This gear sits on the rear of a drilling spindle and drives it. Its mate has 32 teeth, module 1, 20 degrees, hobbed 0.05 mm thin, with its axis 32 mm away; both must turn at the same speed. The mate's teeth cover the full length of yours at both ends of its small end float. Our gear also rolls round the mate when the user changes the hole spacing, so it has to mesh freely all the way, with about 0.1 mm of backlash.

The shaft is 12.01 mm, with a seat 2.5 mm deep for a 4 x 4 x 10 mm key. A 16 mm spacer in front and a circlip behind leave 12 mm between them. It runs in grease at up to 5,000 rpm, normally with 4 N m and with 15 N m when a bit jams. Please plan for 600 a year.

With equal speeds and 32 mm centres, the gear has 32 teeth of module 1. I use the full 12 mm of length. A jam puts 15/0.016 = 940 N on the teeth, which with a form factor of 0.36 is about 220 MPa at the root before shock. Case-hardened 16MnCr5 gives a hard flank over a tough core.

Grinding flanks would add cost to a small lot. The teeth are hobbed 0.05 mm thin instead, which with the mate's makes 0.10 mm of backlash before the quench takes a little back. Only the bore and both faces are ground.

The 12 mm bore is a light press on the shaft, so the gear doesn't rock on its key. The keyway is 1.8 mm deep with 0.5 mm corner radii and leaves almost 7 mm of metal below the tooth roots.

The model, in FreeCAD:

```python
"""Spindle pinion."""

from math import acos, cos, pi, radians, sin, tan
import FreeCAD as App
import Part
from FreeCAD import Vector

LEAST_PITCH, WIDEST_PITCH = 32, 96
THROW = (WIDEST_PITCH - LEAST_PITCH) / 2  # the mate's axis to this gear's
ROOT_R = 0.5  # inside corners of the keyway
SPINDLE_BORE = 12
KEY_WIDTH, KEY_IN_HUB = 4, 1.8
MODULE, PRESSURE_ANGLE = 1, 20
PINION_TEETH = round(THROW / MODULE)
THINNING = 0.05
PINION_W = 12


def polar(r, angle):
    return Vector(r * cos(angle), r * sin(angle), 0)


def spline(points):
    curve = Part.BSplineCurve()
    curve.interpolate(points)
    return curve.toShape()


def gear_outline(teeth):
    """Involute spur teeth, one of them on +x."""
    pitch_r, angle = MODULE * teeth / 2, radians(PRESSURE_ANGLE)
    flank = []
    for height in (-1.25, -0.6, 0, 0.5, 1):
        r = pitch_r + height * MODULE
        roll = acos(min(pitch_r * cos(angle) / r, 1))
        half = (pi * MODULE / 2 - THINNING) / (2 * pitch_r) + tan(angle) - angle - tan(roll) + roll
        flank.append((r, half))
    root_r, root_half = flank[0]
    tip_r = flank[-1][0]
    step = 2 * pi / teeth

    edges = []
    for tooth in range(teeth):
        middle = tooth * step
        ahead = [polar(r, middle + half) for r, half in flank]
        behind = [polar(r, middle - half) for r, half in flank]
        next_root = polar(root_r, middle + step - root_half)
        edges += [
            spline(behind),
            Part.Arc(behind[-1], polar(tip_r, middle), ahead[-1]).toShape(),
            spline(ahead[::-1]),
            Part.Arc(ahead[0], polar(root_r, middle + step / 2), next_root).toShape(),
        ]
    return Part.Wire(edges)


keyway = Part.makeBox(
    SPINDLE_BORE / 2 + KEY_IN_HUB, KEY_WIDTH, PINION_W, Vector(0, -KEY_WIDTH / 2, 0)
)
upright = [edge for edge in keyway.Edges if edge.BoundBox.ZLength > PINION_W / 2]
keyway = keyway.makeFillet(ROOT_R, upright)

bore = Part.makeCylinder(SPINDLE_BORE / 2, PINION_W)

result = (
    Part.Face(gear_outline(PINION_TEETH))
    .extrude(Vector(0, 0, PINION_W))
    .cut(bore)
    .cut(keyway)
)
Part.show(result)
```
